- Joins a connecting rod to a wire hook that draws fibre, and runs on a miniature rail carriage.
- Datum: axis of the rod's pin (y = z = 0); x from the back of the mounting plate; mm.
- Carriage: its face is at x 21, with M3 threads at y ±10, z ±7.5.
- Rod: its bearing is bolted on with an M5 screw along x, on shims that start at x 29.
- Hook: 3 mm wire entering from below along z, at x 25, y 0, with its end at z −16. It must be removable and must not turn.
- Motion: 110 mm stroke, up to 500 double strokes a minute. Moving parts of about 0.1 kg give some 21 N.
- 60 a year.

Carriage face and rod plane fix the thickness at 8 mm. The rest is kept small, because every gram is thrown up and down: 30 × 41 mm, about 25 g.

Much has to fit into 8 mm. The M5 thread for the rod's pin goes right through the middle, between the four carriage screws, whose heads are sunk flush to clear the rod. Below them a 3.1 mm hole, 12 mm deep, takes the wire to its stop at z −16. An M4 set screw from the side grips it at half that depth.

That M4 thread leaves only 2 mm of metal on each side, and the pin's thread is loaded both ways at every turn. This is why it is 7075-T6 and not a softer aluminium.

Outline and face holes are milled in two set-ups. The holes in the edges are drilled in a jig.

CAD program (CadQuery, mm):

```python
"""Hook slider."""

import math
import cadquery as cq

PITCH = {2.5: 0.45, 3: 0.5, 4: 0.7, 5: 0.8, 6: 1, 8: 1.25, 10: 1.5, 16: 2}  # ISO 261 coarse
CORE = {2.5: 2.05, 3: 2.5, 4: 3.3, 5: 4.2, 6: 5, 8: 6.8, 10: 8.5, 16: 14}
CLEAR = {3: 3.4, 4: 4.5, 5: 5.5, 6: 6.6, 8: 9, 10: 11}  # ISO 273 medium
SINK = {3: 6.5, 4: 8, 5: 10, 6: 11, 8: 15}
DRILL_POINT = 140
RAIL_12 = (12, 8, 25, 13, 27, 35, 15, 20)
HOOK_PLATE_T = 8
HOOK_CRANK_X = (9, 29)
SLIDER_Z = (-28, 13)
HOOK_X = 25
HOOK_D = 3
HOOK_SEAT = -16
SLIDER_SINK = 3


def tap(m, depth):
    """A tapped hole along +y from the origin, and the drilled hole that runs on under it."""
    core = CORE[m]
    more = math.ceil(2.5 * PITCH[m])
    point = core / 2 / math.tan(math.radians(DRILL_POINT / 2))
    return (
        cq.Workplane("XY")
        .polyline([
            (0, 0),
            (m / 2, 0),
            (m / 2, depth),
            (core / 2, depth),
            (core / 2, depth + more),
            (0, depth + more + point),
        ])
        .close()
        .revolve(360, (0, 0), (0, 1))
    )


x = (HOOK_PLATE_T + RAIL_12[3], HOOK_CRANK_X[1])
front = cq.Workplane("YZ", origin=(x[1], 0, 0))

slider = (
    cq.Workplane("XY", origin=(x[0], 0, SLIDER_Z[0]))
    .box(x[1] - x[0], 30, SLIDER_Z[1] - SLIDER_Z[0], centered=(False, True, False))
    .edges("|X")
    .fillet(3)
    .copyWorkplane(front)
    .rarray(RAIL_12[7], RAIL_12[6], 2, 2)
    .cboreHole(CLEAR[3], SINK[3], SLIDER_SINK)
    .copyWorkplane(front)
    .pushPoints([(0, 0)])
    .hole(5)
)

hook_hole = (
    cq.Workplane("XY", origin=(HOOK_X, 0, SLIDER_Z[0]))
    .circle((HOOK_D + 0.1) / 2)
    .extrude(HOOK_SEAT - SLIDER_Z[0])
)
slider = slider.cut(hook_hole)
slider = slider.cut(tap(4, 18.5).translate((HOOK_X, -15, HOOK_SEAT - 6)))

result = slider
```
